Needed: 10,000 gaskets a year to keep splashes (IP44) out of an electrical box outdoors, from -20 to +40 °C. The gasket lies in a groove 2 mm wide and 3 mm deep in the cover. From the centre of the joint, the groove's middle line runs at x = ±40.7 and y = ±87.7, and at each corner it passes inside a screw at (±32.5, ±79.5) on a 6.7 mm radius. A tongue on the tub, 1.2 wide and 1.2 high, enters the groove until the rims touch, and the gasket must stay in place whenever the cover is lifted off.

With the rims touching, 3 - 1.2 = 1.8 mm of groove depth is left. I make the gasket 2.4 mm high, which gives 25% squeeze, in silicone of 40 Shore A, soft enough for four screws and still elastic in frost.

Rubber changes shape but hardly volume, so I check the section. The groove less the tongue has 4.56 mm²; a gasket 1.6 mm wide fills 3.84 mm² of it.

That width is loose in the groove, and the gasket would drop out of a lifted cover. Twenty round nibs, 2.3 mm across and 20 mm apart along the straight runs, are 0.3 mm wider than the groove and hold it without glue. Where a nib is squeezed, the rubber can spread along the groove.

The line has tight turns at the screws, so the gasket is compression moulded to shape. The mould parts at half height, which keeps flash off the two sealing faces.

CAD program (CadQuery, mm):

```python
"""Cover gasket."""

import cadquery as cq

BOX_W = 86
BOX_L = 180
CORNER_R = 10.5
RIM_W = 4.6
ROOM_R = 1.5
TOWER_D = 18
GASKET_W = 1.6
GASKET_H = 2.4
NIB_D, NIB_PITCH = 2.3, 20  # nibs hold the gasket in its groove


def seal_line(inset):
    """The box's outline, set in, and led inside the four screws."""
    tower = TOWER_D / 2 - RIM_W + inset
    towers = (
        cq.Workplane("XY")
        .rarray(BOX_W, BOX_L, 2, 2)
        .rect(2 * (CORNER_R + tower), 2 * (CORNER_R + tower))
        .extrude(GASKET_H)
        .edges("|Z")
        .fillet(tower)
    )
    return (
        cq.Workplane("XY")
        .rect(BOX_W - 2 * inset, BOX_L - 2 * inset)
        .extrude(GASKET_H)
        .cut(towers)
        .edges("|Z and (<X or >X or <Y or >Y)")
        .fillet(ROOM_R + RIM_W - inset)
    )


def seal_band(width):
    return seal_line((RIM_W - width) / 2).cut(seal_line((RIM_W + width) / 2))


side_nibs = (
    cq.Workplane("XY")
    .rarray(BOX_W - RIM_W, NIB_PITCH, 2, 7)
    .circle(NIB_D / 2)
    .extrude(GASKET_H)
)
end_nibs = (
    cq.Workplane("XY")
    .rarray(NIB_PITCH, BOX_L - RIM_W, 3, 2)
    .circle(NIB_D / 2)
    .extrude(GASKET_H)
)

result = seal_band(GASKET_W).union(side_nibs).union(end_nibs)
```
